The body of an 86 mm square servo motor, 20,000 a year, runs up to 80 K warm in oil splash; heights run back from the mounting face. The machine takes an 80 h7 spigot 3 high and four M6 screws on a 100 circle, tightened from behind with a straight key; a cover plate 75 across and 3.5 thick lies flush in the spigot on three M3 at radius 32, before a 42 x 12 bearing at 5 to 17 that carries 306 N, and a steel stator 80 across at 28 to 104, behind a 2 mm plastic ring, passes in 8.78 N m. At 144.5 a shield enters an 80.5 bore on four M4 at (±38.3, ∓23) and (±23, ±38.3), the tips of four more M4, which hold a rear cover to the shield, reach 0.6 into the body at (±38.3, ±23) and (±23, ∓38.3), and on the +y side a hood on M3 at height 125, ±13.3, covers five incoming cores, an earth screw at 133.5, 7.5 and a cord clamp at 113.5, ±10.5, which presses an 8 mm lead, its middle 6.4 off the side, onto a cast ridge.

Cut from solid, about three quarters of the block would become chips. I cast it in A356 in a gravity die, flange up so that the thick corner lobes are fed, then turn, drill and coat it.

Corner grooves with walls 29 from the axis open the way to the M6 heads. Their 6 mm inner radius leaves 3.5 mm of wall outside the stator; a sharp corner would leave 1.1. The flange is 10 thick, and 8 under the heads.

The stator's seat is 79.91, so 0.09 tight. At 80 K aluminium outgrows steel by 80 × 80 × 11e-6 = 0.07, and the seat still grips. The bearing stops on a shoulder of 37 bore. Six ribs tie its hub to the wall, and three of them are 7 wide to hold the cover plate's threads. A 17 x 14 window under the hood lets the cores in.

The part in build123d (millimetres):

```python
"""Housing."""

import math
from build123d import *

SHRINK_FIT = 0.09  # of the stator: still tight when the housing is 80 K warmer
LEAD_IN = 0.5
RELIEF = (0.8, 0.3)  # width and depth of the groove that takes the tool's radius out of a shoulder
PITCH = {2: 0.4, 2.5: 0.45, 3: 0.5, 4: 0.7, 5: 0.8}
CLEARANCE = {2: 2.4, 2.5: 2.9, 3: 3.4, 4: 4.5}
GASKET_GAP = 1.2
FRAME = 86
GROOVE_AT, GROOVE_R, EDGE_R = 29, 6, 3  # corner grooves: their walls from the axis, inner and outer radius
FLANGE_T, FLANGE_R, FLANGE_RISE, FLANGE_BLEND = 10, 6.5, 0.8, 3
BOLT_CIRCLE, BOLT_HOLE, BOLT_SEAT_D, BOLT_SEAT_Z = 100, 6.6, 12, 8  # IEC-style servo flange for four M6
SPIGOT_D, SPIGOT_H = 80, 3  # h7
HOUSING_L = 144.5
TIE_X = 38.3
TIE_Y = 23
SHIELD_TIES = [(TIE_X, -TIE_Y), (TIE_Y, TIE_X), (-TIE_X, TIE_Y), (-TIE_Y, -TIE_X)]
COVER_TIES = [(x, -y) for x, y in SHIELD_TIES]
TIE_THREAD, TIP_ROOM = 12, 2  # in the housing: for the shield's screws, and for the tips of the rear cover's
FRONT_BEARING, FRONT_BEARING_Z = (20, 42, 12, 27), 5  # 6004: bore, outside, width, inner ring
PLATE_D = 75
PLATE_T = 3.5
PLATE_NIP = 0.2  # the cover plate stands off its recess, so that its screws (0.4 N m) clamp a bearing of any width within ISO 492
PLATE_SCREW_R, PLATE_THREAD = 32, 7.5
WALL_Z, HUB_D, HUB_END, SHOULDER_D, CHAMBER_D = 6, 50, 19, 37, 76
HUB_BEVEL = 2.5  # keeps the bearing hub 3 from the end turns
RIB_W, BOSS_RIB_W, RIB_END = 3, 7, 12.5
REAR_BORE = 80.5
WINDOW_X, WINDOW_Z, WINDOW_R = (-10, 4), (119, 136), 3.5  # for the cores
EARTH_AT = (7.5, 133.5)  # x and z of the earth screw
STACK_Z = 28
STACK_L = 76
STATOR_D = 80
RING_T = 2
CAST_DRAFT = 3
HOOD_WALL = 2
CLAMP_AT = 9
CLAMP_SCREW_Y = 10.5
CLAMP_RIDGE = (6, 7)
CLAMP_BITE = 1
POWER_Z = 104.5
POWER_H = 12.4
POWER_SCREW = (20.5, 13.3)
POWER_LEAD_D = 8
HALF = FRAME / 2
STACK_END, STATOR_STOP = STACK_Z + STACK_L, STACK_Z - RING_T
RECESS_Z = PLATE_T - SPIGOT_H + PLATE_NIP
FRONT_BEARING_END = FRONT_BEARING_Z + FRONT_BEARING[2]
POWER_AXIS = (POWER_H - HOOD_WALL) / 2
CLAMP_Z, LEAD_HEIGHT = POWER_Z + CLAMP_AT, GASKET_GAP + POWER_AXIS
LOW = (Align.CENTER, Align.CENTER, Align.MIN)
HIGH = (Align.CENTER, Align.CENTER, Align.MAX)


def lean(height, angle):
    return height * math.tan(math.radians(angle))


def circle_of(radius, count, start=0):
    return [(radius * math.cos(a), radius * math.sin(a)) for a in (math.radians(start + 360 * k / count) for k in range(count))]


BOLTS = circle_of(BOLT_CIRCLE / 2, 4, 45)
PLATE_SCREWS = circle_of(PLATE_SCREW_R, 3, 90)
CLAMP_SCREWS = [(0, CLAMP_SCREW_Y), (0, -CLAMP_SCREW_Y)]
POWER_SCREWS = [(POWER_SCREW[0], side * POWER_SCREW[1]) for side in (1, -1)]


def outlet_plane(z, y=HALF):
    """The outlet side: its x runs to the rear from z, its y is the motor's x."""
    return Plane(origin=(0, y, z), x_dir=(0, 0, 1), z_dir=(0, 1, 0))


def half_section(points):
    """The face of (radius, z) points that a round piece is revolved from."""
    with BuildSketch(Plane.XZ) as section:
        with BuildLine():
            Polyline(*points, close=True)
        make_face()
    return section.sketch


def drilled_depth(d, thread):
    return thread + 2.5 * PITCH[d]


def tapped_hole(d, thread):
    """A blind tapped hole, from the origin along -z."""
    with BuildPart() as hole:
        Cylinder(d / 2, thread, align=HIGH)
        Cylinder((d - PITCH[d]) / 2, drilled_depth(d, thread), align=HIGH)
    return hole.part


def body_outline(z=0, inset=0, edge=EDGE_R):
    """The square with its four corner grooves."""
    half, wall = HALF - inset, GROOVE_AT - inset
    with BuildSketch(Plane.XY.offset(z)) as outline:
        Rectangle(2 * half, 2 * wall)
        Rectangle(2 * wall, 2 * half)
        fillet(outline.vertices().sort_by_distance((0, 0, 0))[4:], edge)
        fillet(outline.vertices().sort_by_distance((0, 0, 0))[:4], GROOVE_R + inset)
    return outline.sketch


def flange_blend():
    """The radius in which the corner grooves run out into the flange's back."""
    with BuildPart() as blend:
        with Locations((0, 0, FLANGE_T)):
            Box(2 * FRAME, 2 * FRAME, 1, align=HIGH)
        extrude(body_outline(FLANGE_T), amount=2 * FLANGE_BLEND)
        fillet(blend.faces().filter_by(Plane.XY).sort_by(Axis.Z)[1].inner_wires()[0].edges(), FLANGE_BLEND)
        with BuildSketch():
            RectangleRounded(FRAME, FRAME, FLANGE_R)
        extrude(amount=2 * FLANGE_T, mode=Mode.INTERSECT)
    return blend.part


def housing_outside():
    with BuildPart() as outside:
        with BuildSketch():
            RectangleRounded(FRAME, FRAME, FLANGE_R)
        extrude(amount=FLANGE_T)
        with BuildSketch(Plane.XY.offset(FLANGE_T)):
            RectangleRounded(FRAME, FRAME, FLANGE_R)
        with BuildSketch(Plane.XY.offset(FLANGE_T + FLANGE_RISE)):
            RectangleRounded(2 * (GROOVE_AT - EDGE_R), 2 * (GROOVE_AT - EDGE_R), FLANGE_R)
        loft(ruled=True)  # draft on the flange's back
        add(flange_blend())
        extrude(body_outline(FLANGE_T), amount=HOUSING_L - FLANGE_T)
        with BuildSketch(outlet_plane(CLAMP_Z)):
            RectangleRounded(*CLAMP_RIDGE, 2)
        extrude(amount=LEAD_HEIGHT - POWER_LEAD_D / 2 + CLAMP_BITE, taper=20)
    return outside.part


def housing_ribs():
    """Six ribs from the bearing hub to the wall; three are wide enough for the cover plate's screws."""
    with BuildPart() as ribs:
        for width, start in ((BOSS_RIB_W, 90), (RIB_W, 30)):
            with BuildSketch(Plane.XY.offset(WALL_Z)):
                with PolarLocations((HUB_D + CHAMBER_D) / 4, 3, start):
                    Rectangle((CHAMBER_D - HUB_D) / 2 + 3, width + 2 * lean(RIB_END - WALL_Z, CAST_DRAFT + 1))
            extrude(amount=RIB_END - WALL_Z, taper=CAST_DRAFT + 1)
    return ribs.part


CHAMBER = [(HUB_D / 2 - HUB_BEVEL, HUB_END), (HUB_D / 2, HUB_END - HUB_BEVEL), (HUB_D / 2 + lean(HUB_END - WALL_Z - 1, CAST_DRAFT), WALL_Z + 1),
           (HUB_D / 2 + 1.6, WALL_Z), (CHAMBER_D / 2 - 1.4, WALL_Z), (CHAMBER_D / 2 - 0.4, WALL_Z + 1), (CHAMBER_D / 2, STATOR_STOP)]
STATOR_SEAT = [((STATOR_D - SHRINK_FIT) / 2, STATOR_STOP), ((STATOR_D - SHRINK_FIT) / 2, STACK_END), (REAR_BORE / 2, STACK_END + 1.5),
               (REAR_BORE / 2, HOUSING_L - 1.5), (REAR_BORE / 2 + LEAD_IN, HOUSING_L)]
BEARING_SEAT = [(PLATE_D / 2, -SPIGOT_H), (PLATE_D / 2, RECESS_Z), (FRONT_BEARING[1] / 2 + LEAD_IN, RECESS_Z), (FRONT_BEARING[1] / 2, RECESS_Z + LEAD_IN),
                (FRONT_BEARING[1] / 2, FRONT_BEARING_END), (SHOULDER_D / 2, FRONT_BEARING_END), (SHOULDER_D / 2, HUB_END)]

with BuildPart() as housing:
    add(housing_outside())
    Cylinder(SPIGOT_D / 2, SPIGOT_H, align=HIGH)
    chamfer(housing.edges().group_by(Axis.Z)[0], LEAD_IN)
    with BuildSketch():  # relief at the spigot's root
        Circle(HALF)
        Circle(SPIGOT_D / 2 - RELIEF[1], mode=Mode.SUBTRACT)
    extrude(amount=-RELIEF[0], mode=Mode.SUBTRACT)
    revolve(half_section([(0, -SPIGOT_H), *BEARING_SEAT, *CHAMBER, *STATOR_SEAT, (0, HOUSING_L)]), Axis.Z, mode=Mode.SUBTRACT)
    with Locations((0, 0, STATOR_STOP)):  # relief at the stator's shoulder
        Cylinder(STATOR_D / 2 + RELIEF[1], RELIEF[0], align=LOW, mode=Mode.SUBTRACT)
    add(housing_ribs())
    with Locations(*BOLTS):
        Cylinder(BOLT_HOLE / 2, BOLT_SEAT_Z, align=LOW, mode=Mode.SUBTRACT)
        with Locations((0, 0, BOLT_SEAT_Z)):
            Cylinder(BOLT_SEAT_D / 2, FLANGE_T, align=LOW, mode=Mode.SUBTRACT)
    with Locations(*[(x, y, RECESS_Z) for x, y in PLATE_SCREWS]):
        add(tapped_hole(3, PLATE_THREAD), rotation=(180, 0, 0), mode=Mode.SUBTRACT)
    with Locations(*[(x, y, HOUSING_L) for x, y in SHIELD_TIES]):
        add(tapped_hole(4, TIE_THREAD), mode=Mode.SUBTRACT)
    with Locations(*[(x, y, HOUSING_L) for x, y in COVER_TIES]):
        Cylinder(CLEARANCE[4] / 2, TIP_ROOM, align=HIGH, mode=Mode.SUBTRACT)
    with BuildSketch(outlet_plane(0)):  # window, and M3 for hood, cord clamp and earth
        with Locations((sum(WINDOW_Z) / 2, sum(WINDOW_X) / 2)):
            RectangleRounded(WINDOW_Z[1] - WINDOW_Z[0], WINDOW_X[1] - WINDOW_X[0], WINDOW_R)
        with Locations(EARTH_AT[::-1], *[(POWER_Z + x, y) for x, y in POWER_SCREWS], *[(CLAMP_Z, y) for _, y in CLAMP_SCREWS]):
            Circle(1.5)
    extrude(amount=-8, mode=Mode.SUBTRACT)

result = housing.part
```
